The piston of an 80 mm air cylinder turns up to 10 bar into thrust and is stopped at each end of its 30 mm travel by 70 mm rubber rings whose faces are 47 mm apart, at up to 15.4 kN. Measured from the face on the rod's shoulder, the 25 mm rod, its shoulder's edge broken by 0.2 mm, has a 16 mm spigot 6 mm long with a 0.5 mm root fillet, then an M14 thread ending at 25.5 mm, with a 28 x 2.5 mm washer and a nut 14.1 mm high and 21 across flats, tightened by socket to 30 kN; an air passage in the bore wall starts at 15.5 mm when retracted. It must carry an 80 x 70 x 3.2 seal, an 80 x 77 x 5.8 split guide ring, a 76.8 x 69 x 4 split magnet and a 16 x 2 O-ring. Yearly need: 3,000.

Stop faces 47 mm apart and 30 mm of travel leave a piston 17 mm thick. It is turned from 6061-T6 bar, with rim, grooves and bore cut in one chucking so that they run true.

The rim is 79.4 mm, clear of the bore, because the guide ring does the bearing. The magnet lies in a deeper groove under that ring and so takes no extra length. The seal groove follows at 9.5 mm. Over the last 2 mm the rim steps down to 74, so the air passage at 15.5 stays open.

A 34 mm recess leaves a 7 mm hub. The nut then ends at 23.6 mm, before the thread does, and a socket fits round it.

On the rod's shoulder the clamping load presses with about 30,000 / 247 = 121 MPa, which 6061-T6 bears. An O-ring groove in the bore stops leakage along the spigot.

The model, in CadQuery:

```python
"""Piston. z = 0 is the face that bears on the rod's shoulder and meets the lower bumper."""

import cadquery as cq

BORE = 80
CHAMFER = 0.5  # edges of the rim, mouths of recess and bore
SPIGOT_D = 16
SPIGOT_L = 6
CORD_GROOVE_H = 1.6
CORD_GROOVE_W = 2.65
PISTON_D, PISTON_T = 79.4, 17  # between its stop faces
CROWN_D, CROWN_L = 74, 2  # clears the air passage
NUT_SEAT_D, PISTON_HUB_L = 34, 7  # room for a socket spanner
BAND_Z = 1.5
BAND_W = 6
BAND_T = 1.5
MAGNET_ID, MAGNET_W = 69, 4  # under the wear band
BAND_PLAY = 0.2  # round and beside wear band and magnet
MAGNET_GROOVE = MAGNET_W + BAND_PLAY
SEAL_Z = 9.5
SEAL_ID = 70
SEAL_GROOVE = 3.6


def ring_room(inner, outer, z, width):
    """The room of a groove or ring between two diameters, from z upward."""
    return cq.Workplane("XY", origin=(0, 0, z)).circle(outer / 2).circle(inner / 2).extrude(width)


crown = PISTON_T - CROWN_L
piston = (
    cq.Workplane("XY")
    .circle(PISTON_D / 2)
    .extrude(crown)
    .edges("%CIRCLE")
    .chamfer(CHAMFER)
    .faces(">Z")
    .workplane()
    .circle(CROWN_D / 2)
    .extrude(CROWN_L)
    .faces(">Z")
    .workplane()
    .cboreHole(SPIGOT_D, NUT_SEAT_D, PISTON_T - PISTON_HUB_L)
    .faces(">Z")
    .edges()
    .chamfer(CHAMFER)
    .faces("<Z")
    .edges(cq.selectors.RadiusNthSelector(0))
    .chamfer(CHAMFER)
)
piston = (
    piston
    .cut(ring_room(BORE - 2 * BAND_T, BORE, BAND_Z, BAND_W))
    .cut(ring_room(MAGNET_ID, BORE, BAND_Z + (BAND_W - MAGNET_GROOVE) / 2, MAGNET_GROOVE))
    .cut(ring_room(SEAL_ID, BORE, SEAL_Z, SEAL_GROOVE))
    .cut(ring_room(SPIGOT_D - 1, SPIGOT_D + 2 * CORD_GROOVE_H, (SPIGOT_L - CORD_GROOVE_W) / 2, CORD_GROOVE_W))
)

result = piston
```
